Stray shot from a 200 mm blast wheel at 5,200 rpm would soon cut through the housing behind it. This liner shields one rear quarter, and a second shields the other, so 120 are needed a year. Measure from the wheel's axis and the middle of the room's height. The room is 68 mm high, with a welded floor and roof that may stray 2 mm. The rear lid's inner face is 120 mm behind the axis; one M10 screw comes through it 35 mm from the centre plane, at mid-height, and reaches 15 mm in. Beside the wheel, another liner's tail has its inner face 120 mm out and runs from 36 to 16 mm behind the axis. The part must come out backward through a 260 mm wide opening, with the wheel in place.

A thick curved shield in this number suits sand casting. The steel is 42CrMo4, hardened to 52 HRC after machining.

The inner face has a 107 mm radius, 7 mm clear of the wheel, and the wall is 11 mm thick. At 60 mm high it leaves 4 mm above and below for casting scatter and the welded room. The mould parts at mid-height with 1° of draft each way. The shape is therefore symmetrical, and the same casting turned over fits the other side.

A flat pad meets the lid. It is cast with 2 mm of stock, faced to 120 mm and tapped M10. The metal there is about 19 mm thick, so the screw's tip stays behind the worn face. The wall ends 18 mm behind the axis, which laps it inside the neighbouring tail by 18 mm and gives shot no straight way through.

CAD program (CadQuery, mm):

```python
"""Back liner."""

import cadquery as cq

HALF = 165
BACK_V = -382
WHEEL_V = -262
BACK_SCREW_X = 35
LINER_HIGH = 60
LINER_DRAFT = 1
LINER_LAP = (120, -278)
LINER_R, LINER_WALL, LINER_PAD = 107, 11, WHEEL_V - BACK_V


def back_liner_casting(stock=2):
    pad = -LINER_PAD - stock
    x = (0.5, HALF)
    y = (pad, LINER_LAP[1] - WHEEL_V - 2)
    profile = (
        cq.Sketch()
        .circle(LINER_R + LINER_WALL)
        .polygon([(0, pad), (50, pad), (90, -76), (0, -76), (0, pad)])
        .circle(LINER_R, mode="s")
        .push([(sum(x) / 2, sum(y) / 2)])
        .rect(x[1] - x[0], y[1] - y[0], mode="i")
        .reset()
        .clean()
    )
    return (
        cq.Workplane("XY")
        .placeSketch(profile)
        .extrude(LINER_HIGH / 2, taper=LINER_DRAFT)
        .mirror("XY", union=True)
    )


casting = back_liner_casting()
pad_stock = (
    cq.Workplane("XZ", origin=(0, -LINER_PAD, 0))
    .rect(2 * HALF, 2 * LINER_HIGH)
    .extrude(10)
)
screw_hole = (
    cq.Workplane("XZ", origin=(BACK_SCREW_X, -LINER_PAD, 0))
    .circle(10 / 2)
    .extrude(-(2 * LINER_WALL + 3))
)

result = casting.cut(pad_stock).cut(screw_hole)
```
